- Clamping half that keeps a robot's inner shaft from turning on its turret. After service the shaft must go back to the same angle.
- Shaft: 18 mm, with a flat 5 mm from its axis, about 15 mm wide and 20 mm long.
- Opposite the flat, the shaft lies in a saddle. Its back ends 1.3 mm short of the flat's plane.
- Two M6 x 30 screws come through the saddle, 15 mm to each side of the shaft's axis and 9.5 mm above the shaft's lower end. They reach 8.7 mm past the flat's plane.
- The screws are tightened from the saddle's side.
- Torque on the shaft: 68 N m at most, either way.
- The part goes in sideways through a window 44 mm wide and 68 mm high.
- Air side, 15 to 80 °C. Quantity: 150 a year.

- **A flat face on the shaft's flat.** The shaft can't turn without lifting the strap, and finds its old angle each time. The 1.3 mm gap to the saddle makes sure that the screws press on the shaft.
- **10 mm thick.** Leaving friction out, 68 N m at the flat's edge, 7.5 mm off centre, needs 9.1 kN. The nearer screw takes 6.8 kN of it. Bending is then 6.8 kN x 7.5 mm on 18 x 10² / 6 = 300 mm³, or 170 MPa. At 8 mm it would be about 270 MPa, close to where 6061-T6 yields.
- **Threads in the strap.** The M6 screws engage 8.7 mm, and no nuts need holding on the far side.
- **42 x 18 mm.** The width leaves 3 mm outside each thread and passes the 44 mm window. The height stays within the 20 mm flat.
- **Milled 6061, anodised.** It is a plain block with two threads, and turned over once for thickness.

The part in OpenSCAD (millimetres):

```openscad
// Anchor strap. Presses the inner shaft into the saddle. It lies on the shaft's flat, y = 0, so the shaft can't turn, and goes back to the same angle.
// z = 0 is the screws' height, 9.5 above the shaft's lower end.

$fn = 96;

SADDLE_W = 42;
SADDLE_SCREW_X = 15;
STRAP_T = 10;
STRAP_H = 18;

module rectangle_rounded(w, h, r) {
    offset(r = r)
        square([w - 2 * r, h - 2 * r], center = true);
}

module saddle_pair() {
    for (x = [-SADDLE_SCREW_X, SADDLE_SCREW_X])
        translate([x, 0])
            children();
}

module strap() {
    rotate([90, 0, 0])
        translate([0, 0, -STRAP_T])
            linear_extrude(height = STRAP_T)
                difference() {
                    rectangle_rounded(SADDLE_W, STRAP_H, 3);
                    saddle_pair()
                        circle(d = 6);
                }
}

strap();
```
